This part holds the feed motor and the thrust bearings of a lathe's level ball screw. Datum: the screw's axis at the bearings' shoulder; distances run toward the motor.

- Motor: face at 168 mm, 130 mm square, pilot 110, four M8 on 145.
- Bearings: 52 mm outside, from 0 to 30 mm. Their cap, 82 mm across, takes four M6 on 67 in a face at 33 mm.
- Behind the shoulder: a rubber buffer's 44 mm spigot, 6 mm long.
- Coupling: 80 mm room, reached from above.
- Bed: two ledges 12 mm below the axis, 52 to 92 mm to each side, ending at 123 mm. M10 threads at 15 and 95 mm, 71 mm to each side. The channel between is 56 mm deep below the axis; a drip lip under its mouth juts out to 138 mm. The bed is tipped 35 degrees about the axis, and "above" and "below" are meant square to the ledges.
- The saddle passes 58 mm above the axis, as far as 105 mm.
- Thrust: 4 kN both ways.
- Flood coolant; 300 a year.

Motor and screw must stay in line, or the coupling bends at every turn. Both seats are therefore in one piece and are bored in line.

The shape is a flange, a bearing housing and a hollow between them. A sand casting in GJL-300 gives that with one core; from solid, most of the block would become chips.

The motor's flange reaches 65 mm below the axis, but the ledges lie only 12 mm below. So the flange, 21 mm thick, stands clear beyond the bed's end. Wings 33 mm thick rest on the ledges. Between them a trough dips into the channel, 3 mm off its floor, and ties flange and housing together under the coupling. It is open above for a spanner. The housing's top, 47 mm above the axis, clears the saddle by 11 mm.

Without a drain, coolant fills the trough to less than 10 mm below the axis, measured plumb, where it spills over the downhill wing, and stands against the seals of the bearings and the motor. An 8 mm hole therefore runs through the trough's floor, square to the ledges, at 142 mm and 26 mm downhill of the axis; there it drips past the bed's lip.

Four M10 screws hold the thrust by friction: 4 kN / 0.15 / 4 = 6.7 kN each. Two 8 mm dowels keep the alignment.

The cap's threads are 16 mm long and opened behind, because they are tapped from the back.

CAD program (CadQuery, mm):

```python
"""Motor bracket. The origin is the brief's datum, but z runs away from the motor; y points up, square to the ledges, and x downhill."""

import math
import cadquery as cq

CLEAR = {5: 5.5, 6: 6.6, 8: 9, 10: 11, 12: 13.5, 16: 17.5}
COUNTERBORE = {5: 10, 6: 11, 8: 14.5, 10: 17.5, 12: 20}
THRUST = 7602025  # the ball screws' support bearing: 60 degrees, sealed on both sides
ANGULAR = {THRUST: (25, 52, 15, 7, 15), 7018: (90, 140, 24, 14.5, 21), 7020: (100, 150, 24, 14.5, 23)}  # bore, outside, width, ball, balls
SERVO_130_PILOT, SERVO_130_CIRCLE, SERVO_130_SQUARE = 110, 145, 130
DRAFT = 1
ROOT_FILLET = 8
PAD_FILLET = 3
WAY_START = 250
LEDGE = -22
LEDGE_HALF = 92
CHANNEL_HALF = 52
Z_SPAN = 380
SEAT_FACE, HOUSING_FACE, HOUSING_BACK = -168, -33, 8
CAP_CIRCLE = 67
PILOT_DEPTH, MOTOR_BORE, HOUSING_PAD = 7, 102, (84, 2)
BUFFER_SPIGOT = 44
DOWEL = 8
Z_SHOULDER = 373
Z_SCREW_N = -10
BRACKET_FLANGE, BRACKET_WING_TOP, BRACKET_GRIP, BRACKET_KEEL, BRACKET_ROOM = 21, 21, 22, -53, 43
BRACKET_SOLE, BRACKET_TOE, BRACKET_SPIGOT = LEDGE - Z_SCREW_N, WAY_START - Z_SHOULDER, CHANNEL_HALF - 1
BRACKET_BOLTS = [(side * 71, station) for side in (-1, 1) for station in (-95, -15)]
BRACKET_DOWELS, BRACKET_CAP_THREAD, BRACKET_MOUTH = [(-71, -70), (71, -40)], 16, 48
BRACKET_DRAIN = (26, -142, 8)  # x, z, diameter


def lean(height, angle=DRAFT):
    """How far a drafted wall leans over its height."""
    return abs(height) * math.tan(math.radians(angle))


def block(x, y, z):
    """A box between the limits x, y and z."""
    return cq.Workplane("XY", origin=(min(x), min(y), min(z))).box(
        abs(x[1] - x[0]), abs(y[1] - y[0]), abs(z[1] - z[0]), centered=False
    )


def outline(points):
    """A polygon; a third number after a corner is its own radius."""
    corners = [p[:2] for p in points]
    shape = cq.Sketch().polygon(corners + corners[:1])
    for p in points:
        if len(p) > 2:
            corner = cq.selectors.NearestToPointSelector((p[0], p[1], 0))
            shape = shape.vertices(corner).fillet(p[2]).reset()
    return shape


def both_sides(half):
    """An outline from its half on +x."""
    return half + [(-p[0], *p[1:]) for p in reversed(half) if p[0]]


def round_bar(diameter, z0, z1):
    return cq.Workplane("XY", origin=(0, 0, z0)).circle(diameter / 2).extrude(z1 - z0)


def bolt_circle(circle, diameter, z0, z1):
    """Four bars on a circle, on the diagonals."""
    return (
        cq.Workplane("XY", origin=(0, 0, z0))
        .polarArray(circle / 2, 45, 360, 4)
        .circle(diameter / 2)
        .extrude(z1 - z0)
    )


def bracket_casting(sole=BRACKET_SOLE):
    """Parted on y = 0, through the screw's axis."""
    half, back, square, boss = CHANNEL_HALF - 2, SEAT_FACE + BRACKET_FLANGE, SERVO_130_SQUARE / 2, CHANNEL_HALF - 5
    wall, edge, toe, relief = HOUSING_FACE - HOUSING_PAD[1], square - lean(square), BRACKET_TOE, BRACKET_SOLE + 2

    flange = (
        cq.Workplane("XY", origin=(0, 0, SEAT_FACE))
        .polyline(both_sides([(edge - 5, -square), (edge, 5 - square), (square, 0), (edge, square - 5), (edge - 5, square)]))
        .close()
        .extrude(back + 2 - SEAT_FACE)
    )
    flange = flange.intersect(
        cq.Workplane("YZ", origin=(-square, 0, 0))
        .polyline([(-square, SEAT_FACE), (square, SEAT_FACE), (square, back - lean(square)), (0, back), (-square, back - lean(square))])
        .close()
        .extrude(2 * square)
    )

    # wings; their soles run out where they leave the bed
    run_out = toe - 4 + 2 * (relief - sole)
    wings = (
        cq.Workplane("YZ", origin=(-LEDGE_HALF, 0, 0))
        .polyline([(relief, SEAT_FACE), (relief, toe - 4), (sole, run_out), (sole, HOUSING_BACK), (BRACKET_WING_TOP, HOUSING_BACK), (BRACKET_WING_TOP, SEAT_FACE)])
        .close()
        .extrude(2 * LEDGE_HALF)
    )
    bracket = flange.union(wings)
    for y in (relief, BRACKET_WING_TOP):
        root = cq.selectors.BoxSelector((-square, y - 0.1, SEAT_FACE + 1), (square, y + 0.1, back + 1))
        bracket = bracket.edges(root).fillet(PAD_FILLET)

    plan = both_sides([(square, SEAT_FACE - 2), (square, SEAT_FACE + 4, 4), (LEDGE_HALF - 2, SEAT_FACE + 10, 6), (LEDGE_HALF - 2, HOUSING_BACK + 2)])
    envelope = cq.Workplane("XZ").placeSketch(outline(plan)).extrude(square, taper=DRAFT)
    bracket = bracket.intersect(envelope.union(envelope.mirror("XZ")))

    keel = (
        cq.Workplane("XY", origin=(0, 0, SEAT_FACE))
        .placeSketch(outline(both_sides([(half - 1, BRACKET_KEEL, 20), (half - 0.5, relief - 10, 4), (half + 10, relief + 0.5)])))
        .extrude(HOUSING_BACK - SEAT_FACE)
    )
    keel_root = cq.selectors.BoxSelector((-edge + 0.5, BRACKET_KEEL - 0.1, back - 2), (edge - 0.5, relief + 0.4, back))
    keel = flange.union(keel).edges(keel_root).fillet(PAD_FILLET)

    housing = round_bar(2 * boss, wall, HOUSING_BACK).union(
        block((-half, half), (0, BRACKET_WING_TOP), (wall, HOUSING_BACK))
    )
    housing_root = cq.selectors.BoxSelector(
        (-boss, BRACKET_WING_TOP - 0.1, wall + 1), (boss, BRACKET_WING_TOP + 0.1, HOUSING_BACK - 1)
    )
    housing = housing.edges(housing_root).fillet(ROOT_FILLET)

    # the coupling's room is cored, open above, and flared toward the motor
    room = (
        cq.Workplane("XY", origin=(0, 0, back))
        .placeSketch(outline(both_sides([(BRACKET_ROOM, -BRACKET_ROOM, 40), (BRACKET_ROOM, square)])))
        .extrude(wall - back)
        .faces(">Z")
        .edges("not >Y")
        .fillet(PAD_FILLET)
    )
    mouth = (
        cq.Workplane("XZ")
        .polyline([(0, back), (BRACKET_MOUTH, back), (BRACKET_MOUTH - 8, back + 14), (0, back + 14)])
        .close()
        .revolve(360, (0, 0, 0), (0, 1, 0))
    )
    return bracket.union(keel).union(housing).cut(room.union(mouth))


bracket = bracket_casting()
for side in (-1, 1):  # soles
    bracket = bracket.cut(
        block((side * BRACKET_SPIGOT, side * Z_SPAN), (BRACKET_KEEL, BRACKET_SOLE), (BRACKET_TOE - 18, 3 * HOUSING_BACK))
        .edges("|Y")
        .fillet(10)
    )

# Servo 130 input and the seat of a screw's thrust bearings, bored in line
bracket = (
    bracket.cut(round_bar(SERVO_130_PILOT, SEAT_FACE, SEAT_FACE + PILOT_DEPTH))
    .cut(round_bar(MOTOR_BORE, SEAT_FACE, SEAT_FACE + BRACKET_FLANGE + 2))
    .cut(round_bar(ANGULAR[THRUST][1], HOUSING_FACE, 0))
    .cut(round_bar(BUFFER_SPIGOT, 0, HOUSING_BACK))
    .cut(round_bar(HOUSING_PAD[0], SEAT_FACE, HOUSING_FACE))
)
bracket = bracket.cut(bolt_circle(SERVO_130_CIRCLE, 8, SEAT_FACE, SEAT_FACE + BRACKET_FLANGE))

# tapped from the back
thread_end = HOUSING_FACE + BRACKET_CAP_THREAD
bracket = bracket.cut(bolt_circle(CAP_CIRCLE, 6, HOUSING_FACE, thread_end))
bracket = bracket.cut(bolt_circle(CAP_CIRCLE, CLEAR[6], thread_end, HOUSING_BACK))

# the trough's drain, at its low side; it also opens the end of the motor's bore, which lies deeper
x, z, d = BRACKET_DRAIN
bracket = bracket.cut(cq.Workplane("XZ", origin=(x, 0, z)).circle(d / 2).extrude(SERVO_130_SQUARE / 2))

wing_top = cq.Workplane("ZX", origin=(0, BRACKET_WING_TOP, 0))
bracket = (
    bracket.copyWorkplane(wing_top)
    .pushPoints([(z, x) for x, z in BRACKET_BOLTS])
    .cboreHole(CLEAR[10], COUNTERBORE[10], BRACKET_WING_TOP - BRACKET_SOLE - BRACKET_GRIP)
)
bracket = (
    bracket.copyWorkplane(wing_top)
    .pushPoints([(z, x) for x, z in BRACKET_DOWELS])
    .hole(DOWEL)
)

result = bracket
```
